Two shells form the head of a pool cleaner, where two water tubes join into one hose outlet. This is the front one. Datum: midway between the tube axes, 52 mm beyond the tube ends; z toward the hose, s to the rear.

- Front tube: axis at s −28, end turned to 43.6 mm over 25 mm.
- Rear shell: bonded at s 0. Its passage there is a ring 89 mm wide outside, fed by a U-shaped passage about 43 mm wide with its crown at z −5. It has a step 1.7 mm deep along the ring's rim.
- The rear shell's round neck, 52.8 mm diameter, reaches down to z 35.
- A retaining collar, 59 mm diameter, sits on that neck from z 39 up.
- Small float with 1 N of lift: body 53 mm across, axis along z at s −84.5; neck 20 mm diameter, ending at s −51.5, z −48, with a 0.7 mm bead.
- Inside suction 0.3 bar; 20 N pull on the tube.
- 50,000 a year.

Two fits decide the material: the shell has to stretch over a tube end and be bonded watertight to its partner. Hard TPU, injection moulded, does both.

The tube's socket has a land of 42.9 mm, 8 mm long, so the end goes in with 0.7 mm of interference. The U passage beyond is narrower than the tube and stops it. Walls are mostly 3 to 4 mm. They thin to about 2 mm on top of the U, where the suction asks little: 0.03 MPa × 25 mm / 2 mm is about 0.4 MPa. They are as thin between the small float's socket and the tube's, right behind the land, and there the tube's grip asks more: 0.7 mm / 42.9 mm is a stretch of 1.6%, or about 4 MPa at a modulus of 250 MPa. Hard TPU breaks at some 40 MPa. The ring shape lets the water leave the U on both sides and run round to the neck.

A rib along the ring's rim stands 1.5 mm proud and drops into the rear shell's step, which locates the two for bonding. The rim also wraps the end of the neck.

For the small float there is a blind socket 6 mm deep, 0.2 mm tighter than the neck, with a groove for its bead. Two ribs at x ±12 touch the float's body and keep it from rocking.

CAD program (CadQuery, mm):

```python
"""Head front."""

import cadquery as cq

TUBE_D = 44
TUBE_S = 28
TUBE_END_T = 616
TUBE_SPIGOT = (43.6, 25)  # diameter and length of each turned end
SOCKET_R = 25.5
SOCKET_GRIP = (0.7, 8)  # interference on the diameter, and length of the land: pressed in with soapy water, it still grips when the socket has swollen in the pool
BULB_T = 668
BULB = (22.5, 25, 30)  # ring radius, half width and half thickness of the passage with its walls
BULB_DROP = 7  # the ring's lower half lies this much lower
DIMPLE_R = 2.6
HEAD_WALL = 3
DOME_T = 612
DOME_R = 25
HEAD_MOUTH_T = 592
HEAD_RIM_R = 27
COLLAR_R = 29.5
COLLAR = (39, 67)  # lower edge, top
NECK_LAP = (26.4, 4)  # radius and length of the neck's end inside the front shell
NECK_TOP = 58
EGG = (26.5, 74, 1.5)  # radius, length and the wall
EGG_AT = (-84.5, 620)
EGG_NECK = (10, 33)  # radius, distance of its end from the centre
EGG_SOCKET = 6  # depth
EGG_BEAD = (0.7, 1.2, 3.6)  # height, and from where to where it lies above the socket's floor
EGG_CRADLE = (12, 2, 22)  # x, thickness and length of the two ribs under it


def turned(points):
    """A solid of revolution about z, from (radius, height)."""
    return cq.Workplane("XZ").polyline(points).close().revolve(360, (0, 0, 0), (0, 1, 0))


def tube_socket(depth):
    """The room for a tube's end, from z = 0 up: a land that grips and seals, a drafted bore and a lead-in."""
    grip, length = SOCKET_GRIP
    land, mouth = (TUBE_SPIGOT[0] - grip) / 2, TUBE_SPIGOT[0] / 2 + 0.1
    return turned([(0, 0), (land, 0), (land, length), (mouth, depth - 0.8), (mouth + 0.8, depth), (0, depth)])


def dome(radius, t, swell, angle):
    """The U passage over both tubes: half a wheel about x."""
    reach = TUBE_S + radius
    return (
        cq.Workplane("XZ")
        .moveTo(radius, TUBE_S)
        .threePointArc((0, reach), (-radius, TUBE_S))
        .lineTo(-radius - swell, 0)
        .lineTo(radius + swell, 0)
        .close()
        .revolve(angle, (0, 0, 0), (1, 0, 0))
        .rotate((0, 0, 0), (1, 0, 0), -angle / 2)
        .translate((0, 0, t - BULB_T))
    )


def round_bulb(section, span):
    """A section run down both flanks of the bulb, and on round the ring by span at each end."""
    upper = cq.Workplane("XY").placeSketch(section).revolve(span, (0, 0, 0), (0, -1, 0))
    flank = cq.Workplane("XY").placeSketch(section).extrude(-BULB_DROP)
    lower = (
        cq.Workplane("XY", origin=(0, 0, -BULB_DROP))
        .placeSketch(section)
        .revolve(span, (0, 0, 0), (0, 1, 0))
    )
    half = upper.union(flank).union(lower)
    return half.union(half.mirror("YZ"))


def bulb(less):
    """The ring about y in which the two outlets run from the U passage to the neck."""
    ring, wide, thick = BULB
    eye = DIMPLE_R + less
    section = (
        cq.Sketch()
        .push([(ring, 0)])
        .ellipse(wide - less, thick - less)
        .reset()
        .polygon(
            [(eye - 0.25, 0), (eye + 0.5, -40), (60, -40), (60, 40), (eye + 0.5, 40), (eye - 0.25, 0)],
            mode="i",
        )
    )
    return round_bulb(section, 90)


def head_socket():
    """The room for the rear tube, up into the U passage."""
    return (
        tube_socket(TUBE_END_T - HEAD_MOUTH_T)
        .rotate((0, 0, 0), (1, 0, 0), 180)
        .translate((0, TUBE_S, TUBE_END_T - BULB_T))
    )


def u_passage():
    """A little narrower than the tubes, so that their ends have a stop."""
    return dome(TUBE_D / 2 - 1.2, TUBE_END_T - 1.7, 1, 178)


def head_shell():
    """What both shells have in common, as the rear one: half of the ring, of the U passage and of the collar's shoulder, and one tube socket.
    Hard polyurethane, so that the socket stretches over the tube."""
    mouth, web = HEAD_MOUTH_T - BULB_T, DOME_T - BULB_T
    rim = turned([
        (0, 0), (HEAD_RIM_R - 0.6, 0), (HEAD_RIM_R, 0.8), (HEAD_RIM_R, 3.4), (SOCKET_R + 0.2, 4.4),
        (DOME_R - 0.4, web - mouth + 1), (0, web - mouth + 1),
    ]).translate((0, TUBE_S, mouth))
    shell = (
        bulb(0)
        .union(cq.Workplane("XZ").circle(DIMPLE_R + 2).extrude(HEAD_WALL, both=True))
        .union(dome(DOME_R, DOME_T, 1, 182))
        .union(turned([(0, BULB[0]), (COLLAR_R, BULB[0]), (COLLAR_R, COLLAR[0]), (0, COLLAR[0])]))
        .union(rim)
    )
    # Bridge between the rims of the two sockets
    shell = shell.union(cq.Workplane("XY", origin=(0, 0, mouth + 2.1)).box(14, 5.6, 2.2))
    collar_room = turned([
        (0, BULB[0]), (COLLAR_R - 3.3, BULB[0]), (COLLAR_R - 3.3, COLLAR[0]),
        (COLLAR_R + 1, COLLAR[0]), (COLLAR_R + 1, NECK_TOP), (0, NECK_TOP),
    ])
    return (
        shell.cut(bulb(HEAD_WALL))
        .cut(u_passage())
        .cut(collar_room)
        .cut(head_socket())
        .cut(cq.Workplane("XY", origin=(0, -50, 0)).box(200, 100, 300))
    )


def seam_step(inner, outer, high, span):
    """The step in the bulb's rim that locates the two shells, measured from the rim's inner edge."""
    bore = BULB[0] + BULB[1] - HEAD_WALL
    section = cq.Sketch().polygon([
        (bore + inner, -1), (bore + outer, -1), (bore + outer, high), (bore + inner, high), (bore + inner, -1),
    ])
    return round_bulb(section, span)


neck_r, neck = EGG_NECK
bead, first, last = EGG_BEAD
bore, (rib_x, thick, length) = neck_r - 0.1, EGG_CRADLE
seat = (0, EGG_AT[0] + neck, EGG_AT[1] - BULB_T)

head = head_shell().mirror("XZ")
head = head.cut(
    cq.Workplane("XY", origin=(0, 0, COLLAR[0] - NECK_LAP[1] - 0.3))
    .circle(NECK_LAP[0] + 0.05)
    .extrude(2 * NECK_LAP[1])
)

# Two ribs steady the small float
crest = neck - (EGG[0] ** 2 - (rib_x - thick / 2) ** 2) ** 0.5
head = head.union(
    cq.Workplane("XZ", origin=seat)
    .workplane(offset=-8)
    .pushPoints([(rib_x, 0), (-rib_x, 0)])
    .rect(thick + 0.3, length)
    .extrude(crest + 8, taper=0.5)
)

# Blind socket that grips the small float's neck, with a groove for its bead
boss = turned([(0, -5), (neck_r + 2.5, -5), (neck_r + 2.2, EGG_SOCKET), (0, EGG_SOCKET)])
socket = turned([
    (0, 0), (bore, 0), (bore, first - 0.2), (neck_r + bead, last - 1.4), (neck_r + bead, last - 0.6),
    (bore, last + 0.1), (bore + 0.03, EGG_SOCKET - 0.8), (bore + 0.8, EGG_SOCKET), (0, EGG_SOCKET),
])
head = head.union(boss.rotate((0, 0, 0), (1, 0, 0), 90).translate(seat))
head = head.cut(socket.rotate((0, 0, 0), (1, 0, 0), 90).translate(seat))

for room in (head_socket(), u_passage()):
    head = head.cut(room.mirror("XZ"))
head = head.union(seam_step(0.1, 1.4, 1.5, 40))

result = head
```
